- Forms the top or bottom of a hexacopter's hub. The two inner faces lie 30 mm apart. 80 a year.
- Datum: hub axis; angles from the nose arm.
- Arms every 60° from 0°. Their open ends lie at radius 33, and wires enter there. Clamp screws: M3, radii 40 and 90, 15.5 either side of each arm.
- M3 posts: radius 92.5, midway between arms. M3 spacers: radius 52, at 30, 150, 210 and 330°.
- Radius 72: pack leads in 26 mm ports at 150 and 210°; below only, a 6 × 14 socket at 270° with M2.5 screws 10.5 either side. Its cable comes through the top.
- Lead clamps, below: M3, radius 76.25, 17.5 either side of 150 and 210°.
- 6 mm snap-in aerial fittings for a 1.5 mm panel: radius 87.5, at 160, 200 and 260°.
- Worst load: 260 N upward on the tail arm at radius 454.
- A dome leaves radius 100.

Top and bottom differ mainly at the socket, so I make one plate that serves both when turned over. The aerial holes are mirrored about the nose line, and a round port at 90° comes to lie above the socket.

The landing load makes 95 N m at the outer clamp. Plates 31.5 mm apart, centre to centre, take it as 3.0 kN of pull and push. Beside each arm the narrowest strips are 9 mm wide, so two of them in 1.52 mm sheet see about 110 MPa. That suits 7075, and the thickness suits the snap-in fittings.

The plate is 195 mm across, inside the dome. A 68 mm opening lets the wires turn into the arm ends. Six 36 × 28 windows over the arms save about 25 g, with 7 mm corners. Everything is a through cut, so the laser makes the whole part, which is then tumbled and anodised.

The model, in CadQuery:

```python
"""Hub plate. The lower plate; turned over, it is the upper one, with a port above the gimbal's socket."""

from math import cos, radians, sin
import cadquery as cq

CLEAR = {2.5: 2.8, 3: 3.3, 4: 4.4}
ARM_COUNT = 6
ARM_STEP = 360 // ARM_COUNT
HUB_T = 1.52
CLAMP_BOLT_Y = 15.5
ROOT_CLAMP_R = (40, 90)
HUB_D, HUB_OPENING = 195, 68
HUB_PORT_D = 26
HUB_PORT_R = 72
HUB_WINDOW, HUB_WINDOW_R, HUB_WINDOW_CORNER = (36, 28), 65, 7
OUTLET, OUTLET_ANGLE, OUTLET_SCREW_Y = (6, 14), 270, 10.5  # the gimbal's socket under the hub
SPACER_R, SPACER_ANGLES = 52, (30, 150, 210, 330)
POST_R = 92.5
LEAD_CLAMP_T = 8.5
LEAD_CLAMP_SCREW_Y = 17.5
AERIAL_R = 87.5
AERIAL_HOLE = 6
CONTROL_AERIAL_ANGLES = (160, 260)


def polar(r, angle, across=0):
    """A point at that radius and angle, set off sideways by across."""
    a = radians(angle)
    return (r * cos(a) - across * sin(a), r * sin(a) + across * cos(a))


ARM_ANGLES = [ARM_STEP * k for k in range(ARM_COUNT)]
GAP_ANGLES = [a + ARM_STEP // 2 for a in ARM_ANGLES]
HUB_BOLTS = [polar(r, a, s * CLAMP_BOLT_Y) for a in ARM_ANGLES for r in ROOT_CLAMP_R for s in (1, -1)]
HUB_POSTS = [polar(POST_R, a) for a in GAP_ANGLES]
SPACERS = [polar(SPACER_R, a) for a in SPACER_ANGLES]
PACK_PORT_ANGLES = (150, 210)
LEAD_CLAMP_SCREWS = [(LEAD_CLAMP_T / 2, s * LEAD_CLAMP_SCREW_Y) for s in (1, -1)]
LEAD_CLAMP_HOLES = [polar(HUB_PORT_R + x, a, y) for a in PACK_PORT_ANGLES for x, y in LEAD_CLAMP_SCREWS]
OUTLET_SCREWS = [polar(HUB_PORT_R, OUTLET_ANGLE, s * OUTLET_SCREW_Y) for s in (1, -1)]

windows = (
    cq.Workplane("XY")
    .polarArray(HUB_WINDOW_R, 0, 360, ARM_COUNT)
    .rect(*HUB_WINDOW)
    .extrude(HUB_T)
    .edges("|Z")
    .fillet(HUB_WINDOW_CORNER)
)

outlet = (
    cq.Workplane("XY")
    .polarArray(HUB_PORT_R, OUTLET_ANGLE, 360, 1)
    .rect(OUTLET[0] + 0.4, OUTLET[1] + 0.4)
    .extrude(HUB_T)
    .edges("|Z")
    .fillet(1)
)

plate = (
    cq.Workplane("XY")
    .circle(HUB_D / 2)
    .circle(HUB_OPENING / 2)
    .pushPoints([polar(HUB_PORT_R, a) for a in GAP_ANGLES if a != OUTLET_ANGLE])
    .circle(HUB_PORT_D / 2)
    .pushPoints(OUTLET_SCREWS)
    .circle(CLEAR[2.5] / 2)
    .pushPoints(HUB_BOLTS + HUB_POSTS + SPACERS + LEAD_CLAMP_HOLES)
    .circle(CLEAR[3] / 2)
    .pushPoints([polar(AERIAL_R, s * a) for a in CONTROL_AERIAL_ANGLES for s in (1, -1)])
    .circle(AERIAL_HOLE / 2)
    .extrude(HUB_T)
    .cut(windows)
    .cut(outlet)
)

result = plate
```
